This part fixes a gauge's pointer to its shaft, so that it can be pushed on at any angle during calibration and then never slips. Heights are from the dial's front face: the shaft ends at 4.1 mm in a 1:30 taper that measures 2.15 mm at 2.74 mm, where the underside of the pointer must lie to pass over screw heads 1.6 mm high, and the window begins at 5.8 mm. The pointer is 0.46 mm aluminium sheet with a 4 mm hole. An abrupt pressure drop may twist the joint with an estimated 7 N mm, about 60 N is available for pushing on, and 20,000 a year will run in silicone oil, in view behind the window.

A taper holds at any angle and needs no screw, so the bore repeats the shaft's 1:30. With friction of 0.15, a 60 N push wedges it with 60 / (0.15 + 1/60) = 360 N. That holds 0.15 × 360 × 1.08 = 58 N mm, eight times the twist expected.

Sheet of 0.46 mm is too thin to grip a shaft by itself. The hub gives the taper 2.86 mm of length: 2 mm below the pointer, then a 4 mm neck through it and a head of 0.4 mm. The 5.2 mm body forms the pointer's seat, and its lower end stays 0.7 mm above the dial.

The hub is turned from bar with a long neck, and the bore is tapered from its wide end. The neck is then riveted over the pointer to 5.2 mm. I choose unleaded brass C260, because leaded turning brass may crack when it is spread like that. It is nickel-plated, as it can be seen.

The model, in FreeCAD:

```python
"""Pointer hub. z = 0 is the pointer's seat; the neck is riveted over it."""

import FreeCAD as App
import Part
from FreeCAD import Vector

POINTER_T = 0.46
HUB_D, HUB_HEAD_H, HUB_NECK_D, HUB_L = 5.2, 0.4, 4, 2
HUB_BORE = 2.15
TAPER = 1 / 30


def turned(*corners):
    """A solid of revolution from its half section (radius, z)."""
    points = [Vector(r, 0, z) for r, z in corners]
    section = Part.Face(Part.makePolygon(points + points[:1]))
    return section.revolve(Vector(0, 0, 0), Vector(0, 0, 1), 360)


def taper(z):
    """The diameter of the hub's bore, z above the pointer's seat."""
    return HUB_BORE - z * TAPER


top = POINTER_T + HUB_HEAD_H

hub = turned((taper(-HUB_L) / 2, -HUB_L), (HUB_D / 2, -HUB_L), (HUB_D / 2, 0), (HUB_NECK_D / 2, 0), (HUB_NECK_D / 2, POINTER_T),
             (HUB_D / 2, POINTER_T), (HUB_D / 2, top), (taper(top) / 2, top))

rim = [e for e in hub.Edges
       if isinstance(e.Curve, Part.Circle)
       and abs(e.Curve.Center.z - top) < 1e-4
       and abs(e.Curve.Radius - HUB_D / 2) < 1e-4]
result = hub.makeFillet(0.2, rim)
Part.show(result)
```
